A lit box with three fans forms the face of a show vehicle that runs inside a clear ball. You design its front. Datum: the middle of the front's rear face; x across, z up.

- Four walls end against the rear face. Their outer faces are at x ±205 and z ±66, and they are made of tinted acrylic, to be bonded without visible screws. Two inner walls, 5 thick, meet the rear face at x ±67.5 and are bonded likewise.
- Fans, 120 square, stand behind at x -135, 0 and 135, each with four M4 screws on a 105 square. They weigh 130 g each, with a guard over the blades and nuts for the screws.
- Ring lamps, 96 across, are stuck on the two outer fans afterwards, from the front.
- The ball's inside is a sphere of 969 radius, centred 793 behind the datum and 405 above it. Keep 15 clear.
- The box should glow when the lamps are on.
- One a year, indoors.

The front must carry light, bond to plastic walls and hold three light fans. Tinted acrylic does all three, so I laser-cut it from 5 mm sheet and cement it to the walls. Cement crazes a fresh laser-cut edge, so once cut, the front is annealed at 80 °C for two hours before it is cemented, and so are the walls if they are laser-cut too. At 410 x 132 it covers their ends flush. Its lower corners stay 20 from the ball.

Each fan gets an octagonal opening, 108 across flats. The 96 mm lamps pass through with 6 to spare, so they can be fitted last. The octagon gives the face its character, and it suits the screws: a flat side faces each one and leaves about 18 of acrylic between hole and opening. Above and below the openings 12 remain, and 27 between them.

Twelve 4.5 holes take the M4 screws. Three fans of 130 g hardly load the sheet.

The model, in CadQuery:

```python
"""Lamp front. The origin is the middle of its rear face; Y is up (the brief's z), and Z points forward."""

import math

import cadquery as cq

LAMP_W = 410
LAMP_H = 132
LAMP_T = 5
LAMP_PITCH = 135
NOSE_FAN_HOLES = 105
SIDES = (-1, 1)
CLEAR = {3: 3.4, 4: 4.5, 5: 5.5, 6: 6.6, 8: 9, 10: 11}


def square(a, b=None, at=(0, 0)):
    return [(at[0] + s * a / 2, at[1] + t * (b or a) / 2) for s in SIDES for t in SIDES]


LAMP_CELLS = [(k * LAMP_PITCH, 0) for k in (-1, 0, 1)]
LAMP_FAN_SCREWS = [p for at in LAMP_CELLS for p in square(NOSE_FAN_HOLES, at=at)]

outline = (
    cq.Sketch()
    .rect(LAMP_W, LAMP_H)
    .push(LAMP_CELLS)
    .regularPolygon(54 / math.cos(math.pi / 8), 8, 22.5, mode="s")
    .reset()
    .push(LAMP_FAN_SCREWS)
    .circle(CLEAR[4] / 2, mode="s")
    .reset()
)

result = cq.Workplane("XY").placeSketch(outline).extrude(LAMP_T)
```
